On a ship's deck, a folding lifting bail has to stay upright until the crane is ready. A removable pin locks its foot in a fork. The fork has two 12 mm walls with 52 mm between them, and 8.2 mm holes in line, 41 mm from the bail's pivot; the foot between them is 44 mm thick and has a 16 mm hole. The pin goes in from one side only, and is pulled out by hand on a 3 mm lanyard, with 100 mm of travel. It must hold 40 N m as the ship rolls. If someone forgets it and the crane pulls, it must break below 300 N m, before it harms the bail. Salt spray and wet gloves are normal. Two are made a year.

This pin is also a fuse, so the material is chosen for its low strength. In acetal, an 8 mm shank cut at both faces of the foot has 100 mm² in shear. At about 55 MPa and 41 mm from the pivot, it lets go near 225 N m. A steel pin of that size would be several times too strong. Acetal doesn't corrode in the holes either. The break should be tried on a few pins.

The shank is 76 mm long, the full width of the fork, so both walls support it, and 100 mm of travel draws it right out. Its tip tapers over the last 2 mm to find the holes.

The knob is 20 mm across and 24 mm long, enough for a gloved hand, and its shoulder stops the pin at the right depth. A groove 4 mm wide, down to 12 mm, holds the lanyard. The pin is turned from rod in light cuts against a centre, because the shank is slender.

The model, in CadQuery:

```python
"""Lock pin. Holds the bail upright on deck, and is pulled by its lanyard before the crane is hooked on. Left in, it shears at 225 N m, with 21 MPa in the leg."""

import cadquery as cq


def groove(r, root, a, b):
    """The corners of a groove from z = a to b, down to the diameter root."""
    return [(r, a), (root / 2, a), (root / 2, b), (r, b)]


FORK_T = 76
LOCK_D = 8
LOCK_KNOB_D = 20
LOCK_KNOB_L = 24
LOCK_GROOVE = (12, 10, 14)
LOCK_PROFILE = [(0, -FORK_T), (LOCK_D / 2 - 0.5, -FORK_T), (LOCK_D / 2, 2 - FORK_T), (LOCK_D / 2, 0), (LOCK_KNOB_D / 2, 0), *groove(LOCK_KNOB_D / 2, *LOCK_GROOVE), (LOCK_KNOB_D / 2, LOCK_KNOB_L), (0, LOCK_KNOB_L)]

result = cq.Workplane("XZ").polyline(LOCK_PROFILE).close().revolve(360, (0, 0), (0, 1))
```
